The handle of a stove door swings on this part, at the door's right edge. The handle turns through 60° each time the door is opened or shut.

Measure along the pivot's axis from the door's outer side face, outward positive.

- Door edge: 1.5 mm steel skin backed by a 4 mm steel block, so the inner face is at -5.5. Both have 8.2 mm holes. The block can be reached from inside before the glass goes in.
- Handle lever: 4 mm thick, 8.25 mm bore, running from 0.5 to 4.5. It must come off for repair.
- Casing: at 11, and nothing may touch it.

Worst load: closing the door with 60 N at 95 mm from the pivot puts up to about 800 N across the axis, at the middle of the lever. Warm and dry; no lubrication. We build 3,000 doors a year, with one pivot each.

The load is a side pull close to the door, so a short stud fixed from inside is enough. It has 0.1 mm of play all round in the 8.2 mm holes, so it is held at its welded head, 5.5 + 2.5 = 8 mm from the pull. There it bends by 800 N × 8 mm = 6,400 N·mm. An 8 mm section has a modulus of 50 mm³, which gives 128 MPa, within the 235 MPa at which S235 yields.

The stud has a 14 mm head, 2 mm thick, that bears on the block's inner face. It stops the stud pulling outward and gives the weld an edge to run round.

Outside, a groove 6 mm in diameter and 0.75 mm wide takes a DIN 6799 clip, so the lever comes off without cutting. The groove starts at 4.8 mm, which leaves the lever a little end play. It lies beyond the lever, where the pull does not bend it. The stud ends at 7.2 mm, 3.8 mm short of the casing, with a small chamfer to start the lever.

It is turned, grooved and parted from bright bar in one clamping.

The part in CadQuery (millimetres):

```python
"""Pivot stud. Welded into the latch block from inside."""

import cadquery as cq

DOOR_T = 1.5
PIVOT_D = 8
PIVOT_L = 7.2
PIVOT_HEAD = (14, 2)
CLIP_Z = 4.8
CLIP_GROOVE = (6, 0.75)
BLOCK_T = 4


def rod(d, start, end):
    return cq.Workplane("XY", origin=(0, 0, start)).circle(d / 2).extrude(end - start)


stud = rod(PIVOT_D, -DOOR_T - BLOCK_T, PIVOT_L).faces(">Z").edges().chamfer(0.4)
stud = stud.union(rod(PIVOT_HEAD[0], -DOOR_T - BLOCK_T - PIVOT_HEAD[1], -DOOR_T - BLOCK_T))
groove = rod(PIVOT_D, CLIP_Z, CLIP_Z + CLIP_GROOVE[1]).cut(
    rod(CLIP_GROOVE[0], CLIP_Z, CLIP_Z + CLIP_GROOVE[1])
)
stud = stud.cut(groove)  # groove for a clip DIN 6799 6

result = stud
```
